- Encloses the motor on top of a bioreactor and carries its supply socket. Users also grip it to lift the 4.5 N motor unit off.
- Datum: the flange face on which the cover stands. The flange is 42 mm across there, and its M39 x 1 male thread ends 6 mm higher.
- The motor is 36 mm across and its top lies at 60 mm.
- A separate cap closes the top, with an M39 x 1 male thread 5 mm long.
- Socket: body 10 mm across, M9 x 0.6 tail 5 mm long, held from inside by a nut 11 mm across flats (12.7 mm across corners). It points sideways.
- Four short leads are soldered between motor and socket. They must not be twisted by closing the cover.
- 300 are needed each year, for a bench with splashed water and ethanol. The motor gives off heat.

Short soldered leads decide the form. A closed hood would wind them up as it was screwed on. This cover is therefore an open tube: it goes on first, the leads are soldered through its top, and the cap then turns without touching them. Thread locker on the flange's thread keeps the cover itself from turning with the cap or in a user's hand, which would wind the leads up after all.

Its length adds up from what it holds: motor to 60 mm, socket nut 12.7 mm, cap thread 5 mm, together 77.7 mm, so 78 mm. The socket sits at 66.5 mm, midway between the motor's top and the cap's lower end.

It is turned from 6061-T6, which spreads the motor's heat, and anodised black against splashes. The 37.9 mm bore clears the motor by 0.95 mm all round and leaves a 2.05 mm wall, or 1.5 mm behind the threads.

The socket needs a flat seat on a round tube. Over 10.5 mm the surface falls away by 0.67 mm, so a spot milled 0.7 mm deep is just flat all over. It leaves 1.35 mm of wall at its middle.

The model, in FreeCAD:

```python
"""Motor cover."""

import FreeCAD as App
import Part
from FreeCAD import Vector

COVER_D = 42
COVER_L = 78
COVER_THREAD = (39, 1, 0, 7)
COVER_BORE_D, COVER_TOP_THREAD = 37.9, (*COVER_THREAD[:2], COVER_L, COVER_L - 5.5)
MOTOR_SOCKET_Z, SOCKET_SPOT = 66.5, (10.5, 0.7)
SOCKET_TAIL = 5
SOCKET_HOLE = 9.1

cover = Part.makeCylinder(COVER_D / 2, COVER_L)
cover = cover.cut(Part.makeCylinder(COVER_BORE_D / 2, COVER_L))
for d, _, z0, z1 in (COVER_THREAD, COVER_TOP_THREAD):
    cover = cover.cut(Part.makeCylinder(d / 2, abs(z1 - z0), Vector(0, 0, min(z0, z1))))

socket = Vector(0, COVER_D / 2, MOTOR_SOCKET_Z)
inward = Vector(0, -1, 0)
cover = cover.cut(Part.makeCylinder(SOCKET_HOLE / 2, SOCKET_TAIL, socket, inward))
cover = cover.cut(Part.makeCylinder(SOCKET_SPOT[0] / 2, SOCKET_SPOT[1], socket, inward))

result = cover.removeSplitter()
Part.show(result)
```
